- Holds a removable ABS side cover of a mobile robot against its steel frame.
- One end is fixed to the cover's inner face, with no mark allowed outside. The other end carries a disc magnet, 20 mm across and 5 thick, which meets a steel post 31.75 mm wide, flat over its middle 22.75 mm.
- From the post's face to the cover's inner face: 66.1 mm.
- The magnet's face must touch the post.
- Pull: take 60 N along the axis. The cover's weight rests elsewhere.
- Indoor temperatures.
- Eight per robot, 400 a year.

No screw may show outside, so the pillar is cemented to the cover. ABS on ABS bonds well with solvent cement and grows with heat at the same rate.

It is a plain rod, 25 mm in diameter and 66.1 mm long, turned from bar. At 400 a year a mould is not needed for so simple a shape. Inside its chamfer the foot's area is 452 mm², so 60 N puts only 0.13 MPa on the joint.

One end has a seat 20.1 mm across and 5 mm deep. The magnet lies in it flush with the rim and touches the painted post with no air gap. It is glued in with epoxy, as solvent cement does not bond metal; 60 N puts 0.19 MPa on its back of 314 mm². While the epoxy sets, the pillar stands magnet down on a flat steel plate covered with release film, so that the magnet draws itself level with the rim. The rim is 2.45 mm thick and keeps the magnet from being knocked sideways. The magnet lies wholly on the post's flat. Both outer edges have 0.5 mm chamfers.

The model, in CadQuery:

```python
"""Magnet pillar."""

import cadquery as cq

TUBE = 31.75
BREAK = 0.5  # lead-in chamfers
WIDTH = 680
COVER_WALL = 3
PILLAR_D = 25
MAGNET = (20, 5)
POST_X = 255

PILLAR_LONG = WIDTH / 2 - COVER_WALL - POST_X - TUBE / 2

result = (
    cq.Workplane("XY")
    .circle(PILLAR_D / 2)
    .extrude(PILLAR_LONG)
    .faces("|Z")
    .edges()
    .chamfer(BREAK)
    .faces("<Z")
    .workplane()
    .hole(MAGNET[0] + 2 * 0.05, MAGNET[1])
)
```
